We need the base of the gearbox that drives a floor robot's brush roller. Take the roller's axis as datum, with places as (rearward, up); depth runs outboard from the face of the roller housing, on which this part lies.

- Housing: the upper half of a round hole of 20.2 on the axis, and ST2.2 screw holes at (±26, 4). The lower half is in a guard that snaps on from below once the gearbox is in place. The roller ends 5.2 inboard of the face.
- Roller gear: turns on the axis in a sealed 688 bearing, 8 × 16 × 5, and at its far end in the cover's roof, between depths 12.6 and 14.6.
- Motor, inboard at (−17, 36): boss 10 × 2, two M2.5 screws 16 apart.
- Two idlers on steel pins 2 × 12: at (−3.75, 31.2), between depths 2.5 and 10.3, and at (4.7, 19.9), between 6.2 and 9.4.
- A cover 10.6 deep inside, with its roof at depth 12.6, held by ST2.2 screws at (−14, 16) and (10, 34.5).

A jam gives 0.2 N m at the roller, which is 20 N on its gear's teeth of 10.2 pitch radius. Expect dust and hair. Yearly need: 300,000.

The motor's seat, the idlers' pins and the roller gear's bearing all belong on this plate, so that the cover disturbs the mesh as little as possible. It still has a say, for it holds the roller gear's far end. The teeth mesh at depth 7.8, between the bearing at −0.5 and the cover at 13.6, so the cover takes 8.3 / 14.1 = 59% of their load, some 12 N of the 20. The plate is moulded in PC-ABS, which bears the hoop strain round pressed pins.

The plate is 2 mm thick and follows the gears' outline, with two ears for the housing's screws. The bearing's boss, 20 mm across, stands 4.5 mm inboard. It lies in the 20.2 mm hole, 0.7 mm short of the roller's end, and the housing's half of that hole centres the gearbox sideways. Only the ears' screws keep it from sinking, by up to 0.15 mm in their 2.5 mm holes, so hold it up against the housing while they are driven. Inside, a 15.92 mm seat grips the bearing and a lip backs it. The lip leaves the bearing open to the roller's dust and hair, so it must be the sealed 688, 5 mm wide; an open one is only 4 mm.

Each idler has a boss that ends 0.2 mm below it. The pins press into holes of 1.98 mm. The first is only 1.8 mm deep, so the cover must steady that pin's far end. Two posts rise to the cover's roof, at depth 12.6, and take its screws.

The motor is centred by a 10.1 mm hole. The tool parts at the motor's face.

The model, in build123d:

```python
"""Roller gear plate. x runs rearward, y up, and z outboard from the housing's face; the roller's axis lies at (-5, 19), not at the origin."""

import math
from build123d import *

WALL = 2
THIN = 1.6  # wall of small mouldings
DRAFT = 1
LEAN = 0.6  # draft of ribs, bosses and bores
PLAY = 0.2
PRESS = 0.08
PIN_STRAIN = 0.01
LAND, LEAD_IN = 2.5, 0.3  # the straight part of a moulded seat, and the chamfer at its mouth
BIG_BOSS = 6
BIG_PILOT = 2.35
SMALL_BOSS, SMALL_PILOT, SMALL_CLEAR = 4.6, 1.8, 2.5  # for tapping screws ST2.2
BIG_DEPTH, SMALL_DEPTH = 8.5, 6
FLOOR = 19  # underside of the chassis
MODULE = 0.6
PINION_TEETH = 13
IDLER_TEETH = 34
STAGE = MODULE * (PINION_TEETH + IDLER_TEETH) / 2
GEAR_FACE = 3.2
IDLER_L = 7.8
FIRST_PLANE = 2.5
PLANE_STEP = 3.7
PIN_D, PIN_L, PIN_BOSS = 2, 12, 4.4
CASE_R = 13.1
POST_R = 5
SMALL_BEARING = (8, 16, 5)  # 688
ROLLER_MOTOR = (27.7, 37.8, 10, 2, 2.3, 12, 16, 2.5)
ROLLER_AXIS = (-5, FLOOR)
TUNNEL_FLANGE = 26
ROLLER_MOTOR_AT, ROLLER_POSTS, ROLLER_CASE_DEPTH = (-22, 55), [(-19, 35), (5, 53.5)], 12.6


def polar(r, angle, about=(0, 0)):
    return about[0] + r * math.cos(math.radians(angle)), about[1] + r * math.sin(math.radians(angle))


def heading(a, b):
    return math.degrees(math.atan2(b[1] - a[1], b[0] - a[0]))


def lean(height, draft=DRAFT):
    return height * math.tan(math.radians(draft))


def disc(d, *centres):
    with BuildSketch() as sketch:
        with Locations(*(centres or [(0, 0)])):
            Circle(d / 2)
    return sketch.sketch


def outline(*corners):
    """A polygon; a corner (x, y, r) is rounded."""
    points = [c[:2] for c in corners]
    if sum(a[0] * b[1] - a[1] * b[0] for a, b in zip(points, points[1:] + points[:1])) < 0:
        points.reverse()
    with BuildSketch() as sketch:
        Polygon(*points, align=None)
        for x, y, r in (c for c in corners if len(c) == 3):
            fillet(sketch.vertices().sort_by_distance((x, y, 0))[0], r)
    return sketch.sketch


def hull(circles, grow=0):
    """The line round circles (centre, r), as a belt would lie."""
    circles = [(c, r + grow) for c, r in circles]
    touch = [max(circles, key=lambda k: k[0][0] * math.cos(t) + k[0][1] * math.sin(t) + k[1]) for t in (math.radians(a / 2) for a in range(720))]
    ring = [k for k, before in zip(touch, touch[-1:] + touch) if k is not before]
    normals = [heading(a, b) - math.degrees(math.acos((ra - rb) / math.dist(a, b))) for (a, ra), (b, rb) in zip(ring, ring[1:] + ring[:1])]
    with BuildSketch() as sketch:
        with BuildLine():
            for (c, r), (c2, r2), start, end in zip(ring, ring[1:] + ring[:1], normals[-1:] + normals, normals):
                ThreePointArc(polar(r, start, c), polar(r, start + (end - start) % 360 / 2, c), polar(r, end, c))
                Line(polar(r, end, c), polar(r2, end, c2))
        make_face()
    return sketch.sketch


def slot(a, b, width):
    return hull([(a, width / 2), (b, width / 2)])


def prisms(sketch, z0, z1, draft=0, on=Plane.XY):
    """Solids from z0 to z1 along the plane's normal; with draft they narrow toward z1."""
    solids = []
    for face in (f for s in (sketch if isinstance(sketch, list) else [sketch]) for f in s.faces()):
        solid = Solid.extrude(face.translate((0, 0, z0)), (0, 0, z1 - z0))
        if draft:
            sides = [f for f in solid.faces() if abs(f.normal_at().Z) < 0.01]
            solid = solid.draft(sides, Plane((0, 0, z0), z_dir=(0, 0, z1 - z0)), draft)
        solids.append(solid.moved(on.location))
    return solids


def pad(sketch, z0, z1, draft=0, on=Plane.XY):
    add(prisms(sketch, z0, z1, draft, on))


def pocket(sketch, z0, z1, draft=0, on=Plane.XY):
    add(prisms(sketch, z0, z1, draft, on), mode=Mode.SUBTRACT)


def lathe(*profile, at=(0, 0), mode=Mode.ADD):
    """Revolves corners (r, z) or (r, z, fillet) about an upright axis."""
    section = Plane.XZ.shift_origin((0, 0, 0)).location * outline(*profile).face()
    return revolve(section.translate((*at, 0)), Axis((*at, 0), (0, 0, 1)), mode=mode)


def bosses(centres, root, tip, big=False):
    """Screw bosses that widen toward their root."""
    d = BIG_BOSS if big else SMALL_BOSS
    pad(disc(d + 2 * lean(abs(tip - root), LEAN), *centres), root, tip, LEAN)


def pilots(centres, mouth, way, big=False, depth=None):
    depth = depth or (BIG_DEPTH if big else SMALL_DEPTH)
    pocket(disc(BIG_PILOT if big else SMALL_PILOT, *centres), mouth, mouth + way * depth, LEAN)


def fitted_round(d, root, end, flare, lead, at, mode):
    way, length = math.copysign(1, end - root), abs(end - root)
    land = min(LAND, length - lead)
    r = d / 2 + flare * lean(length - lead - land)
    corners = [(0, 0), (d / 2, 0), (d / 2, land), (r, length - lead), (r + flare * lead, length), (0, length)]
    lathe(*dict.fromkeys((round(x, 4), round(root + way * z, 4)) for x, z in corners), at=at, mode=mode)


def seat(d, floor, mouth, at=(0, 0), lead=LEAD_IN):
    """A bore that is straight where it grips, and opens from there to its mouth."""
    fitted_round(d, floor, mouth, 1, lead, at, Mode.SUBTRACT)


def pressed(d):
    """The hole in PC-ABS for a steel pin."""
    return d * (1 - PIN_STRAIN)


def elbow(a, b, reach_a, reach_b):
    """The centre that lies so far from a and from b, left of the line between them."""
    span = math.dist(a, b)
    return polar(reach_a, heading(a, b) + math.degrees(math.acos((reach_a**2 + span**2 - reach_b**2) / (2 * reach_a * span))), a)


def plane(k):
    return FIRST_PLANE + k * PLANE_STEP


def motor_screws(train, motor):
    return [polar(motor[6] / 2, heading(*train[:2]) + a, train[0]) for a in (90, -90)]


ROLLER_TRAIN = [ROLLER_MOTOR_AT, polar(STAGE, -20, ROLLER_MOTOR_AT)]
ROLLER_TRAIN += [elbow(ROLLER_TRAIN[1], ROLLER_AXIS, STAGE, MODULE * IDLER_TEETH), ROLLER_AXIS]
ROLLER_IDLERS = [(ROLLER_TRAIN[1], plane(0), IDLER_L), (ROLLER_TRAIN[2], plane(1), GEAR_FACE)]
ROLLER_CASE = [(at, CASE_R + 0.3) for at in ROLLER_TRAIN] + [(at, POST_R) for at in ROLLER_POSTS]
ROLLER_EARS = [(ROLLER_AXIS[0] + s * TUNNEL_FLANGE, FLOOR + 4) for s in (1, -1)]


def pin_foot(z, length):
    return max(0.5, z + (length - PIN_L) / 2)


def plate_features(train, motor, idlers, posts):
    """On a gear plate: the motor's seat, a boss for each idler's pin, and posts (place, height) for the cover."""
    for at, z, length in idlers:
        pad(disc(PIN_BOSS, at), WALL, z - PLAY, LEAN)
        pocket(disc(pressed(PIN_D), at), z - PLAY, pin_foot(z, length))
    for at, height in posts:
        bosses([at], WALL, height)
        pilots([at], height, -1, depth=height - THIN)
    pocket(disc(motor[2] + 0.1, train[0]), 0, WALL)
    pocket(disc(motor[7] + 0.3, *motor_screws(train, motor)), 0, WALL)


def bearing_seat(at):
    bore, outside, width = SMALL_BEARING
    pad(disc(outside + 4, at), 0, WALL - width - 1.5, LEAN)
    seat(outside - PRESS, WALL - width, WALL, at)
    pocket(disc(outside - 3, at), WALL - width, WALL - width - 1.5, 3)


with BuildPart() as plate:
    pad(hull(ROLLER_CASE) + slot(*ROLLER_EARS, 7), 0, WALL)
    bearing_seat(ROLLER_AXIS)
    plate_features(ROLLER_TRAIN, ROLLER_MOTOR, ROLLER_IDLERS, [(at, ROLLER_CASE_DEPTH) for at in ROLLER_POSTS])
    pocket(disc(SMALL_CLEAR, *ROLLER_EARS), 0, WALL)

result = plate.part
```
